Three of these grip oily steel rings, 101 to 109 mm across, from outside. x runs outward from the gripper's axis with the jaws open, z up from the finger's seat.

The seat is a steel slide, 14.94 mm wide, from x 14 to 39. It has a cross slot 5 mm wide and 2.2 mm deep at x 28.5, and M4 threads, 6.2 mm deep, at x 21.5 and 35.5. The slide moves 5.45 mm inward. The other two fingers stand at 120° and move alike.

Only rubber may touch the rim: two pieces of 4 mm nitrile cord per finger, about 17 mm long, bonded in. The largest ring must drop in with some 0.4 mm to spare a side. Stay below z 40 and within 75 mm of the axis.

Load is 300 N outward at the grip. Rings change, so users will swap fingers and must find the same centre again. 1,500 a year, cheap.

Stress is low here and the finger is a wear part, so I mill it from 6061, tumble it and leave it bare.

A tenon 4.96 mm wide and 2 mm high fits the cross slot and sets the finger's radius again after each change. Two M4 screws hold it. The 300 N acts about 24 mm up, which tips the finger over the slide's end at x 39 and loads the inner screw with 7.1 N m / 17.5 mm = 410 N.

The top rises in steps at 9.5, 16 and 31.5 mm. The screw heads sink into the lower two, so a ring can lie flat on the 16 mm step. The grip face is an arc of 56 mm radius about the axis, rounded at its top as a lead-in.

Two 4 mm grooves lie far enough behind that face for their mouths to be narrower than the cord, so they help the glue to hold it. The cord stands 1.1 mm proud, on a 109.8 mm circle.

The model, in CadQuery:

```python
"""Finger. z = 0 is the face that seats on the slide."""

import cadquery as cq
import math

EDGE_BREAK = 0.3
CLEARANCE_HOLE = {3: 3.4, 4: 4.5, 5: 5.5}
KEY_X = 28.5
KEY_W = 5
FINGER_SCREW_PITCH = 14
FINGER_SCREWS_X = (KEY_X - FINGER_SCREW_PITCH / 2, KEY_X + FINGER_SCREW_PITCH / 2)
SCREW_SEAT_D = 8
FINGER_W, FINGER_NOSE, FINGER_END, NOSE_W, NOSE_L = 19, 13, 67, 8.5, 8
STEP_LOW, STEP_HIGH, FINGER_H = 9.5, 16, 31.5
RISER_R, GRIP_R, TIP_ROUND, STEP_EDGE_R, FINGER_BEVEL, FINGER_CORNER = 29, 56, 4, 1, 6.5, 3
HEEL_ANGLE = 41  # from the upright
HEEL_H = FINGER_BEVEL / math.tan(math.radians(HEEL_ANGLE))
TENON_W, TENON_H, HEAD_SINK = KEY_W - 0.04, 2, 4.3
STRIP_D = 4
STRIP_X = 56.7
STRIP_Y = 4.8
STRIP_FOOT = 3
FAR = 100  # beyond every piece


def finger_outline():
    half = [
        (FINGER_NOSE, NOSE_W / 2),
        (FINGER_NOSE + NOSE_L, FINGER_W / 2),
        (FINGER_END - FINGER_CORNER, FINGER_W / 2),
        (FINGER_END, FINGER_W / 2 - FINGER_CORNER),
    ]
    return [(x, -y) for x, y in half] + half[::-1]


def step_block(r, z):
    """The finger in plan from z up, outward from a face that is round about the gripper's axis."""
    corner_x = math.sqrt(r**2 - (FINGER_W / 2) ** 2)
    return (
        cq.Workplane("XY", origin=(0, 0, z))
        .moveTo(corner_x, -FINGER_W / 2)
        .lineTo(FINGER_END, -FINGER_W / 2)
        .lineTo(FINGER_END, FINGER_W / 2)
        .lineTo(corner_x, FINGER_W / 2)
        .threePointArc((r, 0), (corner_x, -FINGER_W / 2))
        .close()
        .extrude(FINGER_H)
        .edges("|Z")
        .edges("<X")
        .fillet(STEP_EDGE_R)
    )


finger = (
    cq.Workplane("XZ")
    .polyline([
        (FINGER_NOSE, 0),
        (FINGER_END - FINGER_BEVEL, 0),
        (FINGER_END, HEEL_H),
        (FINGER_END, FINGER_H - FINGER_BEVEL),
        (FINGER_END - FINGER_BEVEL, FINGER_H),
        (FINGER_NOSE, FINGER_H),
    ])
    .close()
    .extrude(FINGER_W / 2, both=True)
    .intersect(cq.Workplane("XY").polyline(finger_outline()).close().extrude(FINGER_H))
)

# The rounded lead-in of the tip, then riser and grip face
tip = (
    cq.Workplane("XZ")
    .moveTo(0, STEP_HIGH)
    .lineTo(GRIP_R, STEP_HIGH)
    .lineTo(GRIP_R, FINGER_H - TIP_ROUND)
    .tangentArcPoint((TIP_ROUND, TIP_ROUND))
    .lineTo(FAR, FINGER_H)
    .lineTo(FAR, FAR)
    .lineTo(0, FAR)
    .close()
    .revolve(360, (0, 0), (0, 1))
)
finger = finger.cut(tip)
for r, z in ((RISER_R, STEP_LOW), (GRIP_R, STEP_HIGH)):
    waste = cq.Workplane("XY", origin=(0, 0, z)).circle(FAR).extrude(FINGER_H).cut(step_block(r, z))
    finger = finger.cut(waste)

# Tenon for the slide's cross slot, and the screw holes
tenon = (
    cq.Workplane("XY", origin=(KEY_X, 0, 0))
    .rect(TENON_W, FINGER_W)
    .extrude(-TENON_H)
)
finger = finger.union(tenon).faces("<Z").edges("|Y").chamfer(EDGE_BREAK)
for x, z in zip(FINGER_SCREWS_X, (STEP_LOW, STEP_HIGH)):
    finger = (
        finger.copyWorkplane(cq.Workplane("XY", origin=(0, 0, z)))
        .pushPoints([(x, 0)])
        .cboreHole(CLEARANCE_HOLE[4], SCREW_SEAT_D, HEAD_SINK)
    )

# Undercut grooves for the grip strips
grooves = (
    cq.Workplane("XY", origin=(0, 0, STEP_HIGH - STRIP_FOOT))
    .pushPoints([(STRIP_X, way * STRIP_Y) for way in (-1, 1)])
    .circle(STRIP_D / 2)
    .extrude(FINGER_H)
)
result = finger.cut(grooves)
```
